The mains gear of a test station sits on a sheet-metal tray behind a clear plastic cover. We need the support that holds the cover off the tray near its two sides: four per station, 80 a year.

The tray's face and the cover's inner face are 72.5 mm apart. Both sheets are 2 mm thick and have 4.5 mm holes in line with each other. An M4 × 10 screw comes through each, so 8 mm of it enters the support. Neighbouring gear leaves a space 30 mm across.

Someone may lean on the cover with 150 N. It comes off for service, while the supports should stay on the tray. The place is dry and indoors.

Two screws on one axis and a fixed distance call for a round bar tapped at both ends. It is 10 mm in diameter and 72.5 mm long, in 6061-T6 aluminium, faced, chamfered and tapped on the lathe.

The threads are M4, with 12 mm of full depth for the 8 mm that enters, so a screw never bottoms before it clamps. Round the thread 3 mm of wall remains. A 150 N push on one pillar gives 150 / 66 = 2.3 MPa over the tapped section, so the diameter is set by the thread and by a steady seat on the sheet.

Both ends are alike, so it can't be fitted upside down. The screw behind the tray holds the pillar when the cover comes off.

The part in build123d (millimetres):

```python
"""Cover pillar."""

import math
from build123d import *

PITCH = {3: 0.5, 4: 0.7, 5: 0.8, 6: 1, 8: 1.25}
PILLAR_D = 10
COVER_H = 74.5
COVER_T = 2
UP = (0, 0, 1)
DOWN = (0, 0, -1)
RIGHT = (1, 0, 0)
FAR = (0, 1, 0)
HANGING = (Align.CENTER, Align.CENTER, Align.MAX)
CUT = Mode.SUBTRACT
MIDDLE = [(0, 0)]


def facing(spot, out, across=None):
    """A place whose z points along out, and whose x along across."""
    return Plane(origin=spot, z_dir=out, x_dir=across or (FAR if abs(out[0]) == 1 else RIGHT)).location


def top(z, spots=MIDDLE):
    return [facing((x, y, z), UP) for x, y in spots]


def bottom(z, spots=MIDDLE):
    return [facing((x, y, z), DOWN) for x, y in spots]


def bore(d, places, depth):
    with Locations(*places):
        Cylinder(d / 2, depth, align=HANGING, mode=CUT)


def drilled(d, places, depth):
    """A blind hole that ends in the drill's point."""
    bore(d, places, depth)
    with Locations(*[at * Pos(0, 0, -depth) for at in places]):
        Cone(0, d / 2, d / 2 * math.tan(math.radians(20)), align=HANGING, mode=CUT)


def tapped(m, places, depth):
    """A blind thread, drilled three pitches deeper."""
    bore(m, places, depth)
    drilled(round(m - PITCH[m], 1), places, depth + 3 * PITCH[m])


def outline(points):
    """A closed sketch through points (u, v), or (u, v, radius) at a round corner."""
    flat = [p[:2] for p in points]
    clockwise = sum((b[0] - a[0]) * (b[1] + a[1]) for a, b in zip(flat, flat[1:] + flat[:1])) > 0
    with BuildSketch() as sketch:
        Polygon(*(flat[::-1] if clockwise else flat), align=None)
        for u, v, radius in (p for p in points if len(p) == 3 and p[2]):
            fillet(sketch.vertices().sort_by_distance((u, v, 0))[0], radius)
    return sketch.sketch


def turned(points):
    """Revolves an outline of (radius, z) about z."""
    revolve((Plane.XZ * outline(points)).faces(), Axis.Z)


def round_bar(d, length, edge=0.5):
    r = d / 2
    turned([(0, 0), (r - edge, 0), (r, edge), (r, length - edge), (r - edge, length), (0, length)])


def pillar(d, length, m, depth):
    """Round bar, tapped at both ends."""
    round_bar(d, length)
    tapped(m, top(length) + bottom(0), depth)


with BuildPart() as part:
    pillar(PILLAR_D, COVER_H - COVER_T, 4, 12)

result = part.part
```
